A 2.6 kg centrifuge stands on four of these and must not creep over a smooth bench while an imbalance of up to 18 N turns with its rotor. With the bench as height 0, the machine's floor is at 13 mm; a steel bolt is to be held in each foot, with its M4 shank rising from there, an 8 mm neck from 13 down to 9.5 mm and a hexagon head, 14 mm across flats, from 9.5 down to 7.5 mm. The side of the machine is 19 mm from the bolt's axis. That makes 40,000 a year.

Friction alone is doubtful here: four feet under 25 N hold about 13 N sideways at a friction of 0.5. So the underside is a suction cup, 29 mm wide and 4.5 mm deep at the centre. It covers 660 mm², and each 10 kPa of suction presses a foot down with 6.6 N more. A flat land, 1.5 mm wide, seals round it, and the lip flares to 32 mm.

Natural rubber is soft enough to seal and springs back well. It is pressed and cured round the bolt, which saves an assembly step. The hexagon head is buried, so it can neither pull out nor turn when the nut is tightened, and 3 mm of rubber remain between it and the cup.

The top is level with the neck's end at 13 mm. The nut therefore clamps steel on steel, and the joint doesn't loosen as the rubber creeps.

The model, in FreeCAD:

```python
"""Foot."""

import math

import FreeCAD as App
import Part
from FreeCAD import Vector

FOOT_R = 16
FOOT_H = 13
ANCHOR_FLATS, ANCHOR_T, ANCHOR_NECK, ANCHOR_DEEP, FOOT_STUD = 14, 2, 8, 3.5, 8  # the bolt's head lies buried in the rubber


def make_foot_bolt():
    stud = Part.makeCylinder(2, FOOT_STUD, Vector(0, 0, -FOOT_STUD))  # M4
    stud = stud.makeChamfer(0.5, [e for e in stud.Edges if e.CenterOfMass.z < -FOOT_STUD + 0.01])
    neck = Part.makeCylinder(ANCHOR_NECK / 2, ANCHOR_DEEP)
    corner_r = ANCHOR_FLATS / 2 / math.cos(math.radians(30))
    corners = [
        Vector(corner_r * math.cos(math.radians(a)), corner_r * math.sin(math.radians(a)), ANCHOR_DEEP)
        for a in range(0, 360, 60)
    ]
    head = Part.Face(Part.makePolygon(corners + corners[:1])).extrude(Vector(0, 0, ANCHOR_T))
    return stud.multiFuse([neck, head]).removeSplitter()


FOOT_BOLT = App.Placement(Vector(0, 0, FOOT_H), App.Rotation(Vector(1, 0, 0), 180))  # its neck bears on the base, so that the nut clamps steel

section = Part.Face(Part.makePolygon([
    Vector(0, 0, 0),
    Vector(0, 0, FOOT_H),
    Vector(FOOT_R - 1.5, 0, FOOT_H),
    Vector(FOOT_R - 1, 0, 3),
    Vector(FOOT_R, 0, 1),
    Vector(FOOT_R, 0, 0),
    Vector(0, 0, 0),
]))
foot = section.revolve(Vector(0, 0, 0), Vector(0, 0, 1), 360)
foot = foot.makeFillet(2, [e for e in foot.Edges if e.CenterOfMass.z > FOOT_H - 0.01])

# suction cup, 4.5 deep and FOOT_R - 1.5 in radius at the bench
cup_r = ((FOOT_R - 1.5) ** 2 + 4.5 ** 2) / (2 * 4.5)
foot = foot.cut(Part.makeSphere(cup_r, Vector(0, 0, 4.5 - cup_r)))

foot = foot.cut(make_foot_bolt().transformed(FOOT_BOLT.toMatrix()))

result = foot
Part.show(result)
```
